Clothing and fingers must stay out of the moving cord and crank on the left thigh of a back-support exoskeleton, and this outer cover is there for that, carrying only knocks. From the hip axis, with x rearward, y up and z outward from the seam with the inner cover, it is held by 2.9 mm tapping screws through a rail at (-7, -85) and (-7, -180), whose face is at z = 6, and through the inner cover at (106, -42), (91, -162) and (58, -229); a 16 mm cord runs from (40, -241) to a crank pin that swings at radius 58 from straight-down-plus-20 degrees rearward through 140 degrees, and passes between two rollers at y = -60, whose pillar at x = 66 to 78 reaches z = 19. A hub, of radius 49 in front and 35 behind with its outer face at z = 25, and with a lug 34 wide on top that reaches 65 from the axis, turns through 138 degrees, the lug from 42 behind upright to 96 ahead, and tilts up to 14 against the cover about a hinge along x at y = -50, z = 0; the cover may not stand out beyond z = 51, the top of the dial, which is 54 across on the hip axis; 500 are needed a year, for indoor use with sweat and dust.

A large curved skin in steady numbers suits injection moulding, and PC-ABS withstands knocks. Walls are 2.2 mm with 3 degrees of draft.

The outline widens towards the top and rear, where the crank swings, and narrows to the cord's anchor. The outer side is crowned over the cord. Below the rollers the cord stays within 3 mm of the rail's plane; above them it leans outward as the thigh spreads, into the room under a faceted bulge. Behind the hub, this bulge rises to about 48 mm above the seam, just below the dial.

The top is open, and a conical scoop surrounds the dial, with the hub underneath. It is tilted by 10 degrees, so that the hub can pass when the leg spreads. The front edge is notched for the hub's wider fan. A second notch lower down, 34 mm long and 10 high, lies beside the thigh arm, but the arm leaves through the inner cover, 6 mm inward of the seam, so this notch can be left out.

The open top alone would miss the main need: a little past half of its swing the crank's end rises out of it, and at the end the pin stands more than 35 mm above the cover's highest edge, where fingers and clothing can reach it. So a cloth bellows joins its top edge to the back of the hub's lug, with stiffened folds that stand out to a radius of 70 mm and reach round the crank on both sides. It unfolds over the crank as the lug swings ahead, and the crank stays at least 118 degrees behind the lug. A rigid hood, or cloth held by the cover alone, would stand in the way of the lug, which passes only 1 mm outward of the fork that ties the cord to the crank. 
Six 3.2 mm holes along the cover's top edge take the bellows' hem on nylon snap rivets. They run in the direction of draw, and at the highest one the cover stands at z = 45, which leaves 6 mm for hem and rivet. The hem laps over the outside of the rear wall, which then needs no holes across the draw.

The bellows is a piece of its own, asked of the designer of the belt's cloth. Measured round its 70 mm radius, it must fold into 36 mm and open to 205 mm, and the tilt takes or adds up to 10 mm. The hub's designer is asked for two M3 threads in the back of the lug, 46 mm from the axis and 8 mm apart, and the inner cover's designer for three 3.2 mm holes along the sloping rear part of its top edge, where the hem ends. The bellows must still be tried through the hub's whole swing and tilt. Until it is fitted the main need isn't met, and the exoskeleton may not be worn.

Five bosses take the tapping screws: two end on the rail's face and three at the seam, so the rail itself carries the cover. Six slanted slots, shrinking downward, run in the direction of draw and need no slides.

CAD program (CadQuery, mm):

```python
"""Left outer housing. The hip axis is x = y = 0; z = 0 lies 24 mm outward of the seam, which is at z = -24."""

import math
import cadquery as cq

DRAFT = 3  # of the housings, degrees
MID = -24  # plane of lever, spring, rail and housing seam
RAIL_T = 12
WALL, SEAM, RIM_R = 2.2, 0.2, 3.3
HOUSING_SIDES = [(-20, -90, 200), (-25, -200, 100), (-30, -243, 7), (35, -255, 40), (59, -250, 20), (94, -190, 150), (115, -133, 150), (120, -69, 200)]
HOUSING_CORNER = (117, -9)
OUTER_TOP = [HOUSING_CORNER, (38, 19, 6), (14, 6), (14, -43), (-20, -43)]
CREST, ROOF, CREST_R = ((-2, -250, -3.5), (52, -97, 4)), ((-20, -97, -6), (120, -70, 1)), 150  # its line, a point of the slope on each side, and its radius
BULGE = ((-16, -57, 15), (38, -96, 2.6), (-17, -92, -6), (115, -10, 12))  # apex, the two feet of its front facet, rear corner
SCOOP_Y, SCOOP_R, SCOOP_Z, SCOOP_SLOPE, SCOOP_TILT = -2, 34.5, 18, 0.35, 10  # tilted, so that the hub's fan and lug pass under it with the thigh spread
NOTCH_TOP, NOTCH_LOW, NOTCH_LOW_Z = -55, -201, -14
VENT_FOOT, VENT_STEP, VENT_SLOPE = (48, -106), (2.2, -20), 0.62
VENTS = [(7, 55), (6, 51), (5, 48), (4, 43), (3.5, 28), (3, 12)]  # height and length
HEM_HOLES, HEM_HOLE_D = [(106 - 11 * k, -13.1 + 3.9 * k) for k in range(6)], 3.2  # along the top edge, for the rivets of the bellows that closes it
RAIL_BOSSES, REAR_BOSSES = [(-7, -85), (-7, -180)], [(106, -42), (91, -162), (58, -229)]
BOSS_D = 6.4
PILOT_D = 2.3


def pattern(corners):
    """A flat outline through (x, y) or (x, y, corner radius)."""
    flat = cq.Face.makeFromWires(cq.Wire.makePolygon([cq.Vector(*c[:2]) for c in corners], close=True))
    for x, y, radius in (c for c in corners if len(c) > 2):
        corner = min(flat.Vertices(), key=lambda v: (v.Center() - cq.Vector(x, y)).Length)
        flat = flat.fillet2D(radius, [corner])
    return flat


def panel(x0, x1, y0, y1):
    return pattern([(x0, y0), (x1, y0), (x1, y1), (x0, y1)])


def prism(face, z0, z1, draft=0):
    """The face drawn from z0 to z1; with draft it narrows toward z1."""
    face = face.moved(cq.Location((0, 0, z0)))
    return cq.Workplane(obj=cq.Solid.extrudeLinear(face, cq.Vector(0, 0, z1 - z0), draft))


def turned(profile):
    """A solid of revolution about z through (radius, z)."""
    return cq.Workplane("XZ").polyline(profile).close().revolve(360, (0, 0, 0), (0, 1, 0))


def rod(d, z0, z1, at=(0, 0), draft=0):
    tip = d / 2 - abs(z1 - z0) * math.tan(math.radians(draft))
    return turned([(0, z0), (d / 2, z0), (tip, z1), (0, z1)]).translate((*at, 0))


RAIL_Z = (MID - RAIL_T / 2, MID + RAIL_T / 2)


def facet(a, b, c, wall):
    """The space above the plane through three points, a wall lower."""
    a, b, c = cq.Vector(*a), cq.Vector(*b), cq.Vector(*c)
    normal = (b - a).cross(c - a).normalized()
    if normal.z < 0:
        normal = normal * -1
    plane = cq.Plane(origin=a - normal * wall, normal=normal)
    return cq.Workplane(plane).rect(1000, 1000).extrude(500)


def inset(corners, wall):
    return cq.Face.makeFromWires(pattern(corners).outerWire().offset2D(-wall, "intersection")[0])


def scoop(wall):
    return (
        turned([(0, 0), (SCOOP_R - 1, 0), (SCOOP_R + 49, 50 * SCOOP_SLOPE), (0, 50)])
        .rotate((0, 0, 0), (1, 0, 0), SCOOP_TILT)
        .translate((0, SCOOP_Y, SCOOP_Z - wall))
    )


def outer_form(face, wall):
    """The crowned outer side, with the faceted bulge that reaches over the hub."""
    apex, foot, knee, rear = BULGE
    block = prism(face, MID + SEAM, 28, DRAFT)
    bulge = block.cut(facet(apex, foot, rear, wall)).cut(facet(apex, knee, foot, wall))
    roof = (
        prism(panel(-60, 160, -290, 60), MID - 20, 60)
        .cut(facet(*CREST, ROOF[0], wall))
        .cut(facet(*CREST, ROOF[1], wall))
        .edges(cq.NearestToPointSelector(CREST[1]))
        .fillet(CREST_R - wall)
    )
    side = (
        block.intersect(roof)
        .faces()
        .filter(lambda flank: abs(flank.normalAt().z) < 0.5)
        .edges()
        .filter(lambda edge: edge.BoundingBox().zmin > MID + 5 and edge.BoundingBox().ymin < NOTCH_TOP - 5)
        .fillet(RIM_R - wall)
    )
    return side.union(bulge)


def outer_room():
    """Open at the top, and notched in front for the hub's fan and, lower down, beside the thigh arm."""
    outline = [HOUSING_CORNER, (HOUSING_CORNER[0], 30), (-30, 30), (-30, NOTCH_TOP - WALL), (-20, NOTCH_TOP - WALL), *HOUSING_SIDES]
    room = outer_form(inset(outline, WALL), WALL).cut(scoop(WALL + 0.3))
    return room.union(prism(panel(-40, -15, -235, NOTCH_LOW), MID + SEAM, NOTCH_LOW_Z, 3))


def outer_housing():
    skin, half_wall = (outer_form(pattern(OUTER_TOP + HOUSING_SIDES), wall) for wall in (0, WALL / 2))
    shell = (
        skin.cut(rod(2 * SCOOP_R + 1, 30, MID, (0, SCOOP_Y), 1))
        .cut(scoop(0))
        .cut(outer_room())
        .cut(cq.Workplane("XY").pushPoints(HEM_HOLES).circle(HEM_HOLE_D / 2).extrude(30))
    )
    for k, (high, long) in enumerate(VENTS):
        vent = pattern([(0, 0), (long, long * VENT_SLOPE), (long, long * VENT_SLOPE + high * 0.7), (0, high)])
        place = (VENT_FOOT[0] + VENT_STEP[0] * k, VENT_FOOT[1] + VENT_STEP[1] * k, 0)
        shell = shell.cut(prism(vent, 8, -10, 1).translate(place))
    for at, foot in [(at, RAIL_Z[1]) for at in RAIL_BOSSES] + [(at, MID) for at in REAR_BOSSES]:
        line = cq.Edge.makeLine(cq.Vector(*at, MID - 10), cq.Vector(*at, 60))
        roof = max(v.Z for v in line.intersect(skin.val()).Vertices())
        shell = shell.union(rod(BOSS_D + 0.3, roof + 2, foot, at, 0.6).intersect(half_wall))
        shell = shell.cut(rod(PILOT_D + 0.1, foot, min(roof - WALL, foot + 14), at, 0.5))
    return shell


result = outer_housing()
```
